This part carries a small desk model and stands on the table. Positions count from its centre, x to the right and y to the rear.

- Four upright walls, 150 mm long and 2.8 mm thick, stand on it, their lower edges 2.8 mm above the table. Their tabs are 12 mm wide and 2.8 mm long: along x at (±56, ±32.6), along y at (±32.6, ±48).
- A rear bracket, 2.8 mm thick, has the same tabs along y at (0, 46) and (0, 69). Its foot reaches the table from y = 82.8 outward.
- A 61 mm square drive box sits in the middle, held by two 3 mm square pegs at (±24, 10), 2.3 mm long, with crush ribs.
- The box's shaft bearing presses down at the centre with up to 50 N.
- The owner must be able to push the box out from below.
- Room: 90 mm from the centre, except at the bracket.
- Indoors; joined by hand without glue; 20,000 a year.

Walls, bracket and box all need only straight holes through a flat part, so I laser-cut the plate from 2.8 mm plywood, which also sets the walls at the right height.

The outline is an octagon 160 mm across flats. It reaches past the 75 mm wall ends, stops 2.8 mm short of the bracket's foot, and leaves 5 mm of wood behind the rear slot.

The ten tab slots are 2.72 × 11.92 mm, 0.08 mm under the tabs each way, so they grip without glue. The two peg holes are a plain 3 mm square, because the pegs bring their own crush ribs.

Two 22 mm finger holes at y = ±15 let the owner push the box out. They leave an 8 mm bridge across the centre, so the shaft bearing still stands on wood and, through it, on the table. The pattern is symmetrical left to right, so the plate works with either face up.

The model, in CadQuery:

```python
"""Base plate."""

import math

import cadquery as cq

PLY = 2.8  # poplar sheet of a nominal 3, as sanded
SHEET = PLY  # as measured, in classes of 0.05: the slots' width and the tabs' length follow it, and no other fit does
GRIP = 0.08
SLOT = SHEET - GRIP
BASE_FLATS = 160
HOUSE = 68  # over the walls
WALL_AT = (HOUSE - PLY) / 2
FOOT_TAB, SIDE_TAB_AT, CROSS_TAB_AT = 12, 48, 56  # in the base; unlike, so that no wall fits another's place
FINGER_HOLE, FINGER_HOLE_AT = 22, 15  # under the drive, to push it out; the bridge between them carries the thrust cup
BRACKET_TABS_AT = (46, 69)
PEG_SQUARE = 3
PEGS_AT = [(24, 10), (-24, 10)]

corner_radius = BASE_FLATS / 2 / math.cos(math.radians(22.5))
corners = [
    (
        corner_radius * math.cos(math.radians(22.5 + 45 * i)),
        corner_radius * math.sin(math.radians(22.5 + 45 * i)),
    )
    for i in range(8)
]

plate = (
    cq.Workplane("XY")
    .polyline(corners)
    .close()
    .extrude(PLY)
    .rarray(2 * CROSS_TAB_AT, 2 * WALL_AT, 2, 2)
    .rect(FOOT_TAB - GRIP, SLOT)
    .cutThruAll()
    .rarray(2 * WALL_AT, 2 * SIDE_TAB_AT, 2, 2)
    .rect(SLOT, FOOT_TAB - GRIP)
    .cutThruAll()
    .pushPoints([(0, at) for at in BRACKET_TABS_AT])
    .rect(SLOT, FOOT_TAB - GRIP)
    .cutThruAll()
    .pushPoints(PEGS_AT)
    .rect(PEG_SQUARE, PEG_SQUARE)
    .cutThruAll()
    .pushPoints([(0, -FINGER_HOLE_AT), (0, FINGER_HOLE_AT)])
    .circle(FINGER_HOLE / 2)
    .cutThruAll()
)

result = plate
```
